Inside a hanging plywood loudspeaker box, this part ties one wall to the lid, in the corner where they meet at 90 degrees. There is one on each of four walls, so 600 are needed a year. Measure down from the lid's underside, out from the wall's inner face, and sideways from the wall's centre line. The wall has two pilots for 3.5 mm wood screws, 9.5 mm deep, 10.5 mm down and 21 mm either side of centre. A 3.5 mm lid screw comes down on the centre line, 10.5 mm out from the wall, and reaches 18 mm below the lid. A driver screw sticks out of the wall on the centre line, its upper flank 23.7 mm down. Parts on the adjoining walls leave 94 mm of free length. The joint carries 100 N, pulling wall and lid apart, and is never opened.

A screw driven into the edge of plywood can force its layers apart, so I give the lid screw solid wood to hold in. Beech, with its grain along the length, takes that screw across the grain.

The bar is 21 mm square. That puts every screw 10.5 mm from the nearest edge, three screw diameters, and clears the driver screw by 2.7 mm. At 92 mm long it fits between its neighbours and keeps the wall screws 25 mm from the ends. A 3.5 x 30 screw through 21 mm leaves 9 mm in the wall, inside the 9.5 mm pilot. The two wall holes are 4 mm and countersunk; the lid's pilot is 2.5 mm, 18.5 mm deep, midway between them.

Both contact faces are glued as well, each about 1,900 mm², so 100 N is 0.05 MPa. The bars are sawn from planed strip and drilled in a jig.

The model, in OpenSCAD:

```openscad
// Cleat. The face on the wall is z = 0, the face under the lid is +y.

$fn = 96;

CLEAT = 21;
CLEAT_LENGTH = 92;
CLEAT_PITCH = 42;
CLEARANCE = 4;
COUNTERSINK = 7;
PILOT = 2.5;
CLEAT_PILOT_DEPTH = 18.5;

eps = 0.01;

// Through hole with a 90 degree countersink, its mouth at z = CLEAT.
module countersunk_hole() {
    translate([0, 0, -eps])
        cylinder(h = CLEAT + 2 * eps, d = CLEARANCE);
    translate([0, 0, CLEAT - COUNTERSINK / 2])
        cylinder(h = COUNTERSINK / 2 + eps, r1 = 0, r2 = COUNTERSINK / 2 + eps);
}

module cleat() {
    difference() {
        translate([-CLEAT_LENGTH / 2, -CLEAT / 2, 0])
            cube([CLEAT_LENGTH, CLEAT, CLEAT]);

        for (x = [-CLEAT_PITCH / 2, CLEAT_PITCH / 2])
            translate([x, 0, 0])
                countersunk_hole();

        translate([0, CLEAT / 2 - CLEAT_PILOT_DEPTH, CLEAT / 2])
            rotate([-90, 0, 0])
                cylinder(h = CLEAT_PILOT_DEPTH + eps, d = PILOT);
    }
}

cleat();
```
